Under a patrol robot, a door closes the floor opening and carries the 6.8 kg battery, which a technician lifts in from below with the robot on a stand. From the door's centre, x across and y forward, the opening reaches 82 mm each way in x and from -114 to +122 in y, and between x = -24 and +24 it runs on to -140 and +148 for the strap's feet; the floor has M5 threads at (±92, ±50), (±92, ±150), (0, -150) and (±36, 150) for button-head screws with 9.5 mm heads, over 2 mm of squeezed foam, and the battery can shift 8 mm toward +y in the opening. A steel tray 158 mm wide is welded on top, a hold-down strap has 6.6 mm holes at (±10, ±127), the room is 240 × 360 mm, shocks reach 5 g, and 120 are made a year for wet ground.

One person must hold nearly 7 kg of battery overhead and start eleven screws, so the door has to hang by itself first. The four screws at (±92, ±50) stay in the floor. Keyholes with a 10.5 mm round end pass their 9.5 mm heads; the door then slides 8 mm along 6 mm slots and hangs while the other seven go in. One screw at the rear end's middle and two at the front let it fit one way only.

It is flat mild steel, cut by laser, because the tray is welded to it. At 200 × 316 mm it covers the opening with a rim for the foam all round.

The thickness is 1.9 mm. At 5 g the battery presses with 334 N. Spread over the 184 mm between the screw rows, that gives 7.7 N m, or 58 MPa in a strip 220 mm long.

Four 5 mm holes take pressed-in studs for the strap, so no loose screw has to be held from below. Powder coat keeps out rust.

The model, in CadQuery:

```python
"""Battery door."""

import cadquery as cq

SHEET_T = 1.9
SIDES = (-1, 1)


def corners(a, b, x=0, y=0):
    return [(x + i * a, y + j * b) for i in SIDES for j in SIDES]


BATTERY_L = 220
DOOR = (200, 316, 8)
DOOR_X = 92
DOOR_YS = (50, 150)
DOOR_SLIDE, KEYHOLE_D, DOOR_HOLE = 8, 10.5, 6  # it hangs by keyholes on its four middle screws while the others go in; its end screws let it fit one way only
DOOR_HANGERS = corners(DOOR_X, DOOR_YS[0])
DOOR_SCREWS = [*DOOR_HANGERS, *corners(DOOR_X, DOOR_YS[1]), (0, -DOOR_YS[1]), *[(s * 36, DOOR_YS[1]) for s in SIDES]]
STRAP_Y = BATTERY_L / 2 + 3
STRAP_STUDS = corners(10, STRAP_Y + 14)


def slab(width, length, radius, thickness):
    return cq.Workplane("XY").rect(width, length).extrude(thickness).edges("|Z").fillet(radius)


door = (
    slab(*DOOR, SHEET_T)
    .faces(">Z")
    .workplane(origin=(0, 0, 0))
    .pushPoints(DOOR_SCREWS)
    .hole(DOOR_HOLE)
    .pushPoints([(x, y - DOOR_SLIDE) for x, y in DOOR_HANGERS])
    .hole(KEYHOLE_D)
    .pushPoints([(x, y - DOOR_SLIDE / 2) for x, y in DOOR_HANGERS])
    .rect(DOOR_HOLE, DOOR_SLIDE)
    .cutBlind(-SHEET_T)
    .pushPoints(STRAP_STUDS)
    .hole(5)
)

result = door
```
